Bottom of a robot's base, 48 mm above the floor; 200 a year. Datum: robot centre, x right as seen from the front, y rearwards, mm.

- Ten posts on M6 screws: (±183, ±122), (±42, −243), (±75, 122), (±75, 246).
- Four 12 mm guide rods: (±127, ±52), held by M6 from below. Round each, 100 N presses down when the robot is lifted.
- Wheels 150 by 42 at (±168, 0), axle 75 up, moving 10 up and down. Their clamps, 30 by 46 at (±127, 0), dip through.
- Castors sweep 64 round (±128, 193) and (±144, −222).
- An 11 kg battery slides in from behind. M4 threads: (0, −140), (±14, 262), (88, −28), (88, −96).
- Side panels, M4 clearance: (±203.4, ±25).
- A loudspeaker above (0, −190) sounds downwards.
- Skirts leave 433 by 580, with corner radii of 47. Their clips, 25 wide with 6.4 jaws, grip its edge: at x = ±60 in front and behind, at y = ±100 on the sides.

Wet floors; hands reach underneath.

The clips' jaws call for a 6 mm edge, so I cut one flat plate from 6 mm S235 steel by laser. That thickness also takes the M4 threads, and milled seats 3 mm deep that set the guide rods' places and leave 3 mm of steel under them.

The plate is 425 by 572 mm, which leaves 4 mm inside the skirts. The wheel wells, 52 by 160 mm, give each tyre 5 mm a side. The rear castors turn in round holes of 132 mm, 2 mm clear of their sweep. In front, such a hole would leave 2.5 mm of steel at the side and none at the end, so those wells run out through the corners. A tongue 156 mm wide remains between them for two posts and the front clips.

A 60 by 18 mm slot lets the sound out. The rim and the large openings are chamfered by 0.5 mm on both faces for the hands, and powder coating keeps off rust. Plugs keep the powder out of the M4 threads and the rod seats: at 0.08 mm a side, a 12.04 mm seat would shrink to 11.88 mm, too small for its rod.

The chamfer only breaks the edges of the two faces. Where the front wells run out through the rim, and where the clamps' openings meet the wheel wells, eight corners would stay square and sharp to a hand: (±78, −286), (±212.5, −156) and (±142, ±28). So the laser's outline rounds them to 3 mm. In front, the rounding begins 2.5 mm beside the clips, which keep their full grip.

The part in build123d (millimetres):

```python
"""Floor plate. x and y start at the robot's centre; z = 0 is the plate's underside, 48 above the floor."""

import math
from functools import cache
from build123d import *

SIDES = (1, -1)
CLEAR = {3: 3.4, 4: 4.5, 5: 5.5, 6: 6.6, 8: 9}  # ISO 273 clearance holes
LEAD_IN = 0.5
WALL, GAP = 3, 1
WIDTH = 440
LENGTH = 580
CORNER_R = 50
BAND_Z = 251
BAND_TOP = 295
SKIRT_X = 219.5
DRAFT = 1.1  # the band above the skirts leaves its mould by this angle
TOWER_ROWS = [(255, 221, 291, 288, 49), (490, 214, 281, 290, 53), (725, 204, 264, 275, 63), (960, 191, 238, 247, 60), (1195, 175, 202, 236, 53)]  # z, half width, front, rear, front corner radius
PLATE = 6
FLOOR_Z, BRIDGE_Z, TOP_Z, DECK_Z = 48, 96, 206, BAND_Z + WALL + GAP  # undersides
FLOOR = (425, 572, 43)
POST_AT = [(183, -122), (42, -243), (183, 122), (75, 122), (75, 246)]
BLOCK_H = 15
BOND = 0.1
BLOCKS = {"Base block": (24, 13, 0), "Foot block": (40, 30, 1.8), "Waist block": (40, 30, 2.7), "Side block": (40, 30, 4), "Brow block": (40, 30, 8.5)}  # length, wall to hole, the wall's lean
BAND_BLOCK = (60, 150)
PANEL_BLOCK_Y = 25
FOOT_BLOCK_X, FOOT_BLOCK_Y, BROW_BLOCK_X, SIDE_BLOCK_Y = 104, (-180, 200), 72, (-100, 130)
WHEEL_X = 168
WHEEL_D = 150
TYRE_W = 42
REAR_CASTOR = (128, 193)
FRONT_CASTOR = (144, -222)
CASTOR_WELL = 132
ROD_X = 127
ROD_Y = 52
ROD_SEAT = (12.04, 3)  # diameter, depth
CARRIER = (30, 132, 50)
CAP_L = 46
BATTERY = (126, 300, 139)
BATTERY_Y = 25
TAIL_SCREW = (14, 262)
KEEPER_OUT = 15
PACK_SOCKET, PACK_GAP, PACK_SCREW_X = (58, 32, 28), 4, 36
EAR = (12, 18, 2)
UNITS = {"Computer": (120, 90, 40, 8), "Servo driver": (120, 96, 31, 7), "Converter": (110, 48, 32, 3), "Main switch": (56, 50, 57, 2), "Fuse block": (104, 36, 36, 7), "Contactor": (76, 36, 42, 5),
         "Safety relay": (58, 30, 46, 4), "Router": (90, 60, 22, 1), "Heater relay": (90, 45, 28, 6), "Pressure switch": (44, 36, 22, 3), "Speaker": (50, 50, 22, 1),
         "Brake battery": (100, 44, 48, 3), "Precharge unit": (56, 30, 28, 2)}  # length, width, height, sockets
UNIT_AT = {"Computer": (105, -180), "Servo driver": (135, 191), "Converter": (-160, 191), "Main switch": (-60, -215), "Fuse block": (-52, 215), "Contactor": (66, 215), "Safety relay": (0, -215),
           "Router": (25, -95), "Heater relay": (85, -30), "Pressure switch": (-92, 124), "Speaker": (0, -190), "Brake battery": (-109, 191), "Precharge unit": (88, -62)}  # on the plate that carries each
LENGTHWISE = ("Servo driver", "Converter", "Brake battery", "Precharge unit")  # they lie along y, beside the battery's way
SOUND_SLOT, SOUND_SLOT_Y = (60, 18), -186  # in the floor plate, under the speaker
HAND_AT, HAND_R = [(78, -286), (212.5, -156), (142, -28), (142, 28)], 3  # where openings meet the rim or each other, on both sides: rounded for the hands
FRAME_Y = (-150, 170)
SHELF_Z = (320, 500, 1060)  # undersides
ARM_Z = 690
FLOOR_TOP, BRIDGE_TOP, PILLAR_Z, DECK_TOP = (z + PLATE for z in (FLOOR_Z, BRIDGE_Z, TOP_Z, DECK_Z))
FLIP = Rot(180, 0, 0)


def tan(angle):
    return math.tan(math.radians(angle))


def corners(x, y):
    return [(a * x, b * y) for a in SIDES for b in SIDES]


def holes(points, d):
    """Round holes in the sketch that is being drawn."""
    with Locations(*points):
        Circle(d / 2, mode=Mode.SUBTRACT)


def turned(*profile):
    """A solid of revolution about z through (diameter, z) points."""
    with BuildPart() as piece:
        with BuildSketch(Plane.XZ):
            Polygon(*[(d / 2, z) for d, z in profile], align=None)
        revolve(axis=Axis.Z)
    return piece.part


@cache
def tower(inset=0):
    """The tower's body, inset from its outer face. It runs on past the covers' ends."""
    with BuildPart() as body:
        for z, half, front, rear, radius in TOWER_ROWS:
            with BuildSketch(Plane.XY.offset(z)) as row:
                with Locations((0, (rear - front) / 2)):
                    Rectangle(2 * (half - inset), front + rear - 2 * inset)
                fillet(row.vertices().group_by(Axis.Y)[0], radius - inset)
                fillet(row.vertices().group_by(Axis.Y)[-1], CORNER_R - inset)
        loft()
    return body.part


@cache
def wall_at(way, along, z):
    """A place on the tower's outer face: z outward, y up the wall."""
    out = Vector({"front": (0, -1), "rear": (0, 1), "right": (1, 0), "left": (-1, 0)}[way])
    start = Vector(0, along, z) if out.X else Vector(along, 0, z)
    point, normal = max(tower().find_intersection_points(Axis(start, out)), key=lambda hit: hit[0].dot(out))
    return Plane(point, Vector(0, 0, 1).cross(out), normal).location


HALF_TURN = Rot(0, 0, 180)
POSTS = [(side * x, y) for x, y in POST_AT for side in SIDES]
RODS = corners(ROD_X, ROD_Y)
CASTOR_AT = [(side * x, y) for side in SIDES for x, y in (REAR_CASTOR, FRONT_CASTOR)]
PACK_FACE = BATTERY_Y - BATTERY[1] / 2
PACK_SOCKET_Y, KEEPER_AT = PACK_FACE - PACK_GAP - PACK_SOCKET[1] / 2, (0, PACK_FACE - KEEPER_OUT)
PACK_SCREWS, TAIL_SCREWS = ([(side * x, y) for side in SIDES] for x, y in ((PACK_SCREW_X, PACK_SOCKET_Y), TAIL_SCREW))


def ears(name):
    (x, y), reach = UNIT_AT[name], (UNITS[name][0] + EAR[0]) / 2
    return [(x, y + side * reach) if name in LENGTHWISE else (x + side * reach, y) for side in SIDES]


def block_at(x, y, z, turn):
    """A bonded block's place: on the wall, with x pointing inward."""
    return Pos(x, y, z) * Rot(0, 0, turn) * Pos(BOND, 0)


def shell_block(way, along, top):
    z = top - BLOCK_H / 2
    wall = (wall_at(way, along, z) * Pos(0, 0, -WALL)).position
    return block_at(wall.X, wall.Y, z, {"left": 0, "front": 90, "right": 180}[way])


def side_blocks(places, top):
    return {f"{way.title()} shell-1": [shell_block(way, y, top) for y in places] for way in ("right", "left")}


LOW_BLOCK_Z, BAND_BLOCK_Z = FLOOR_TOP + BLOCK_H / 2, DECK_TOP + BLOCK_H / 2
BAND_INSET = WALL + 1.5 * BOND + (BAND_TOP - DECK_TOP) * tan(DRAFT)
BAND_BLOCKS = [place for side in SIDES for place in (block_at(side * BAND_BLOCK[0], BAND_INSET - LENGTH / 2, BAND_BLOCK_Z, 90),
                                                    block_at(side * (WIDTH / 2 - BAND_INSET), -BAND_BLOCK[1], BAND_BLOCK_Z, 90 + side * 90))]
PANEL_BLOCKS = [block_at(SKIRT_X - WALL, side * PANEL_BLOCK_Y, z, 180) * way for z, way in ((LOW_BLOCK_Z, FLIP), (DECK_Z - BLOCK_H / 2, Pos())) for side in SIDES]
BLOCKS_ON = {  # each block's z points to its screw's head
    "Base block": {"Front band-1": BAND_BLOCKS, "Rear band-1": [HALF_TURN * place for place in BAND_BLOCKS],
                   "Side panel-1": PANEL_BLOCKS, "Side panel-2": [HALF_TURN * place for place in PANEL_BLOCKS]},
    "Foot block": {"Front shell-1": [shell_block("front", side * FOOT_BLOCK_X, SHELF_Z[0]) for side in SIDES], **side_blocks(FOOT_BLOCK_Y, SHELF_Z[0])},
    "Waist block": side_blocks(FRAME_Y, ARM_Z), "Side block": side_blocks(SIDE_BLOCK_Y, SHELF_Z[2]),
    "Brow block": {"Front shell-1": [shell_block("front", side * BROW_BLOCK_X, SHELF_Z[2]) for side in SIDES]}}


def block_holes(*covers):
    """The mouths of the holes in these covers' blocks."""
    return [place * Pos(BLOCKS[kind][1], 0, BLOCK_H / 2) for kind, on in BLOCKS_ON.items() for cover in covers for place in on.get(cover, [])]


BANDS = ("Front band-1", "Rear band-1")
PANELS = ("Side panel-1", "Side panel-2")
SHELLS = ("Right shell-1", "Left shell-1", "Front shell-1")


def cover_screws(z):
    """Where blocks have their holes' mouths at this level."""
    return [(place.position.X, place.position.Y) for place in block_holes(*BANDS, *PANELS, *SHELLS) if abs(place.position.Z - z) < GAP]


def rod_seats(z, way=Pos()):
    """The seats of the guide rods in the plate that is being built."""
    (d, deep), edge = ROD_SEAT, LEAD_IN
    seat = turned((0, 0), (d + 2 * edge, 0), (d, -edge), (d, -deep), (0, -deep))
    with Locations(*[Pos(x, y, z) * way for x, y in RODS]):
        add(seat, mode=Mode.SUBTRACT)


def floor_outline():
    """The floor plate's rim, the wells for wheels and castors, and the speaker's slot."""
    room = 5
    with BuildSketch() as outline:
        RectangleRounded(*FLOOR)
        with Locations(*[(side * WHEEL_X, 0) for side in SIDES]):
            RectangleRounded(TYRE_W + 2 * room, WHEEL_D + 2 * room, PLATE, mode=Mode.SUBTRACT)
        with Locations(*[(side * (ROD_X + 2 * room), 0) for side in SIDES]):
            RectangleRounded(CARRIER[0] + 6 * room, CAP_L + 2 * room, PLATE, mode=Mode.SUBTRACT)
        holes(CASTOR_AT[::2], CASTOR_WELL)
        with Locations(*[(side * (FRONT_CASTOR[0] + CASTOR_WELL / 2), FRONT_CASTOR[1] - CASTOR_WELL / 2) for side in SIDES]):
            RectangleRounded(2 * CASTOR_WELL, 2 * CASTOR_WELL, CASTOR_WELL / 2, mode=Mode.SUBTRACT)
        with Locations((0, SOUND_SLOT_Y)):
            SlotOverall(*SOUND_SLOT, mode=Mode.SUBTRACT)
    return outline.sketch


def floor_blank():
    with BuildPart() as plate:
        with BuildSketch():
            add(floor_outline())
            holes(POSTS + RODS, CLEAR[6])
            holes(cover_screws(FLOOR_TOP), CLEAR[4])
            holes([KEEPER_AT, *TAIL_SCREWS, *ears("Precharge unit")], 4)
        extrude(amount=PLATE)
        uprights = plate.edges().filter_by(Axis.Z)
        fillet([uprights.sort_by_distance((side * x, y, 0))[0] for x, y in HAND_AT for side in SIDES], HAND_R)
    return plate.part


with BuildPart() as plate:
    add(floor_blank())
    rims = [wire for face in plate.faces().filter_by(Plane.XY) for wire in face.wires() if wire.length > SOUND_SLOT[0]]  # all but the screw holes
    chamfer([edge for rim in rims for edge in rim.edges()], LEAD_IN)  # a hand under the skirt meets them
    rod_seats(PLATE)

result = plate.part
```
